Each welding electrode in a fibre splicer is held down by a flat steel leaf, and this cap clamps the leaf. The fitter removes it to change electrodes. We need 6,000 a year.

Datum: electrode axis, x across it, z up, mm. The cap sits at z 1.1 on a bridge 20 wide in x and 9 long. M2 x 6 socket screws, heads 3.8 across and 2 high, go into inserts at x ±7, z 0.8 down to -3.2. The spring-steel leaf is 0.3 thick and 6 wide, its top flush with the bridge; it runs from x -9.5 to +2, and the screw at -7 passes through it. The electrode lifts it 0.2 at x 0. The leaf must press with 8 to 15 N.

A light path 4 mm wide rises at 45° from the fibre, which crosses the electrode's line 12 mm from the cap's middle; keep out of it. The leaf carries 4 kV when the arc starts.

The leaf's force depends on where the cap lets go of it. For a leaf 6 mm wide and 0.3 mm thick, lifted 0.2 mm, a free length of 5.2 mm gives 3 x 193,000 x 0.0135 x 0.2 / 5.2³ = 11 N, in the middle of the range. So the cap has a relief 10.4 mm wide under its middle. It is symmetric, and the cap can go on either way round.

The leaf's tip rises about 0.3 mm. The relief is 0.6 mm deep, so the tip stays free.

The cap is 20.4 x 9 x 3 mm. Its top edge stays about 2.5 mm from the middle of the light path. The screw heads sit 1 mm deep in counterbores over a 2 mm floor, which leaves 3.7 mm of thread in the inserts.

Beside an arc and on a live leaf it must insulate and not burn, so it is moulded in flame-retardant PBT with 30 % glass. It doesn't insulate the screw at -7: that passes through the leaf, and its head, which stands 1 mm above the cap, is live too. The switch of the splicer's wind cover must therefore keep the arc off while the cover is open, and the battery comes out before the fitter touches the screws. All its recesses open up or down, and the mould needs no side cores.

The part in FreeCAD (millimetres):

```python
"""Electrode cap. Its underside lies on z = 0, which is 1.1 above the electrode's axis."""

import math

import FreeCAD as App
import Part
from FreeCAD import Vector

BRIDGE_W = 20
BRIDGE_L = 9
BRIDGE_SCREWS = 14
PLATE_ROOT = 5.2
CAP_H = 3
CAP_FLOOR = 2
CAP_TAPER = 3
CORNER_R = 1.5


def tapered_bar(width, length, height, taper):
    """Bar along y, centred on the origin, whose long sides lean in by taper degrees."""
    bottom = width / 2
    top = bottom - height * math.tan(math.radians(taper))
    y = -length / 2
    profile = Part.makePolygon([
        Vector(-bottom, y, 0),
        Vector(bottom, y, 0),
        Vector(top, y, height),
        Vector(-top, y, height),
        Vector(-bottom, y, 0),
    ])
    return Part.Face(profile).extrude(Vector(0, length, 0))


def leaf_room():
    return tapered_bar(2 * PLATE_ROOT, BRIDGE_L + 2, 0.6, 5)


# Two crossed bars, with a quarter cone in each corner
width = BRIDGE_W + 0.4
across = tapered_bar(width, BRIDGE_L - 2 * CORNER_R, CAP_H, CAP_TAPER)
along = tapered_bar(BRIDGE_L, width - 2 * CORNER_R, CAP_H, CAP_TAPER)
along.rotate(Vector(0, 0, 0), Vector(0, 0, 1), 90)

corner_x = width / 2 - CORNER_R
corner_y = BRIDGE_L / 2 - CORNER_R
top_r = CORNER_R - CAP_H * math.tan(math.radians(CAP_TAPER))
corners = []
for sx, sy, angle in ((1, 1, 0), (-1, 1, 90), (-1, -1, 180), (1, -1, 270)):
    corner = Part.makeCone(CORNER_R, top_r, CAP_H, Vector(0, 0, 0), Vector(0, 0, 1), 90)
    corner.rotate(Vector(0, 0, 0), Vector(0, 0, 1), angle)
    corner.translate(Vector(sx * corner_x, sy * corner_y, 0))
    corners.append(corner)

cap = across.multiFuse([along] + corners).removeSplitter()

for x in (-BRIDGE_SCREWS / 2, BRIDGE_SCREWS / 2):
    cap = cap.cut(Part.makeCylinder(1.1, CAP_H + 2, Vector(x, 0, -1)))
    cap = cap.cut(Part.makeCylinder(2.1, CAP_H - CAP_FLOOR + 1, Vector(x, 0, CAP_FLOOR)))

cap = cap.cut(leaf_room()).removeSplitter()

result = cap
Part.show(result)
```
